Between the hinge and the tablet holder of a telepresence robot there is a visible neck, which also houses a loudspeaker. All heights are from the lower shoulder.

1. Below, the hinge's fork has a spigot 38.5 mm across and 40 long, with M4 threads in its back at 11 and 31 mm.
2. Above, the head's cap has its shoulder at 159 mm and a spigot 38.5 mm across and 22 long, with M4 threads in its back at 143 and 153 mm.
3. A grille insert, an upright oval of 45.6 × 20.6 mm, carries the loudspeaker. It enters from the front, centred at 86 mm, and must be located by the neck.
4. Four thin cores run up inside.
5. Take 4.5 N m, at which the hinge's clutch slips, as the bending moment.
6. The neck should match a satin silver mast of 42 mm diameter.
7. 800 a year are needed.

The mast's diameter and the two spigots point to a tube of 42 × 2 mm. I use 6063-T6 aluminium, which takes an even satin finish, sawn to 159 mm.

Both ends are bored to 38.6 mm, because stock tube is not true enough for a close fit. That gives 0.1 mm of play on the spigots, and each bore runs 1 mm deeper than its spigot so that the shoulders meet first. Four 4.5 mm holes for the screws lie in one line at the back, out of sight.

At the front an oval window of 46 × 21 mm is milled, centred at 86 mm. It leaves 0.2 mm round the insert, which is thus located in height and angle. The window weakens the tube most, but about 1,400 mm³ of section remains: 4,500 / 1,400 = 3 MPa. It also ends well clear of both bored ends, so the thinned walls are not cut.

The model, in CadQuery:

```python
"""Neck tube. z counts up from the hinge's axis, so the lower shoulder lies at z = 57; the front faces -y."""

import math
import cadquery as cq

TUBE_D, TUBE_WALL = 42, 2
TUBE_SEAT_D = 38.6
SPIGOT_L = 40
NECK_FOOT = 57
NECK_TOP, NECK_SCREWS, CAP_SCREWS = 216, (68, 88), (200, 210)
INLAY_FROM = 118
INLAY_W = 25
GRILLE_L = 50
CAP_SPIGOT = 22
TUBE_BORE = TUBE_D - 2 * TUBE_WALL
GRILLE_AT = INLAY_FROM + GRILLE_L / 2


def turned(*profile):
    """A body of revolution about z, from points (diameter, z)."""
    return (
        cq.Workplane("XZ")
        .polyline([(d / 2, z) for d, z in profile])
        .close()
        .revolve(360, (0, 0, 0), (0, 1, 0))
    )


def tube_seat(end, depth):
    """The corners of a bored end, from its mouth inward; the depth is negative at an upper end."""
    run_out = math.copysign(1, depth)
    return [(TUBE_SEAT_D, end), (TUBE_SEAT_D, end + depth + run_out), (TUBE_BORE, end + depth + 2 * run_out)]


def tube(section, screws):
    holes = (
        cq.Workplane("XZ")
        .pushPoints([(0, z) for z in screws])
        .circle(4.5 / 2)
        .extrude(-TUBE_D)
    )
    return turned(*section).cut(holes)


NECK_WINDOW = (GRILLE_L - 4, INLAY_W - 4)


def oval(size, start, end):
    """An upright oval at the grille, drawn through the front of the neck between two distances from its axis."""
    return (
        cq.Workplane("XZ")
        .workplane(offset=start)
        .center(0, GRILLE_AT)
        .slot2D(*size, angle=90)
        .extrude(end - start)
    )


neck = tube(
    [(TUBE_D, NECK_FOOT), (TUBE_D, NECK_TOP), *tube_seat(NECK_TOP, -CAP_SPIGOT), *tube_seat(NECK_FOOT, SPIGOT_L)[::-1]],
    NECK_SCREWS + CAP_SCREWS,
).cut(oval(NECK_WINDOW, 0, TUBE_D))

result = neck
```
